A delivery robot's front castors are taller than the space under its floor plate, so each one needs a raised seat above a round opening in that plate.

Datum: the plate's top face, on the swivel axis.

- Castor: seats against a downward-facing surface 27 mm above the plate. Its M10 stem is 18 mm long and takes a lock nut 11.4 mm high on top.
- Above the plate the castor stays within 36 mm diameter. Its wheels swing below the plate's top face.
- Opening in the plate: 112 mm diameter.
- Threads in the plate: four M5, at x ±15 and y ±66 mm.
- Load: 600 N upward at the wheels, 25 mm from the swivel axis, when one castor lands with the whole front load.
- Damp floors, wiped daily.
- 400 a year.

The seat has to bridge a 112 mm hole and stand 27 mm above it, which suggests a hat: a flat top, two legs and two feet. I cut it from 5 mm S235 and bend it four times. No tooling is needed at 400 a year, and zinc plating handles the damp.

The strip is 50 mm wide, which holds the screw pairs 30 mm apart. The legs stand 84 mm apart between their middles, leaving 79 mm clear inside for the 36 mm castor head. The feet run out to 76 mm from the axis, past the screws at 66 mm.

With 600 N in the middle and the screws holding 132 mm apart, the top bends with 600 x 132 / 4 = 19,800 N mm. The wheels' 25 mm offset adds up to 600 x 25 / 2 = 7,500. Beside the 10.5 mm stem hole the section is 39.5 x 5² / 6 = 165 mm³, so the stress is 165 MPa, 70% of yield. The 5 mm top and the nut use 16.4 mm of the 18 mm stem.

The model, in FreeCAD:

```python
"""Castor bracket. The origin is on the swivel axis at the ground, 101 mm below the plate's top face."""

import FreeCAD as App
import Part
from FreeCAD import Vector

SIDES = (-1, 1)
CLEARANCE = {3: 3.4, 4: 4.5, 5: 5.5, 6: 6.6, 8: 9, 10: 10.5}
FLOOR_Z = 96
FLOOR_T = 5
FLOOR_TOP = FLOOR_Z + FLOOR_T
CASTOR_H = 128
HAT_T, HAT_W, HAT_LEG, HAT_FOOT, HAT_PITCH = 5, 50, 42, 76, (30, 132)  # the front castors' brackets


def bore(shape, points, d, depth):
    return shape.cut([Part.makeCylinder(d / 2, depth, p) for p in points])


def at_z(points, z):
    return [Vector(x, y, z) for x, y in points]


def corners(centre, pitch):
    return [(centre[0] + s * pitch[0] / 2, centre[1] + t * pitch[1] / 2) for s in SIDES for t in SIDES]


def bend_edges(shape, points):
    """The edges along x through the (y, z) points and their mirror images."""
    places = [Vector(0, s * y, z) for y, z in points for s in SIDES]
    return [e for e in shape.Edges if any(e.CenterOfMass.distanceToPoint(p) < 0.001 for p in places)]


# Half of the section as (y, z), from the top face out to the foot and back underneath
top_outer = (HAT_LEG + HAT_T / 2, CASTOR_H + HAT_T)
foot_inner = (HAT_LEG + HAT_T / 2, FLOOR_TOP + HAT_T)
foot_outer = (HAT_LEG - HAT_T / 2, FLOOR_TOP)
top_inner = (HAT_LEG - HAT_T / 2, CASTOR_H)
half = [top_outer, foot_inner, (HAT_FOOT, FLOOR_TOP + HAT_T), (HAT_FOOT, FLOOR_TOP), foot_outer, top_inner]

outline = [Vector(-HAT_W / 2, y, z) for y, z in half + [(-y, z) for y, z in half[::-1]]]
bracket = Part.Face(Part.makePolygon(outline + outline[:1])).extrude(Vector(HAT_W, 0, 0))

# The sheet's bends, with inside radius HAT_T
bracket = bracket.makeFillet(HAT_T, bend_edges(bracket, [foot_inner, top_inner]))
bracket = bracket.makeFillet(2 * HAT_T, bend_edges(bracket, [foot_outer, top_outer]))

bracket = bore(bracket, [Vector(0, 0, CASTOR_H)], CLEARANCE[10], HAT_T)
bracket = bore(bracket, at_z(corners((0, 0), HAT_PITCH), FLOOR_TOP), CLEARANCE[5], HAT_T)

result = bracket
Part.show(result)
```
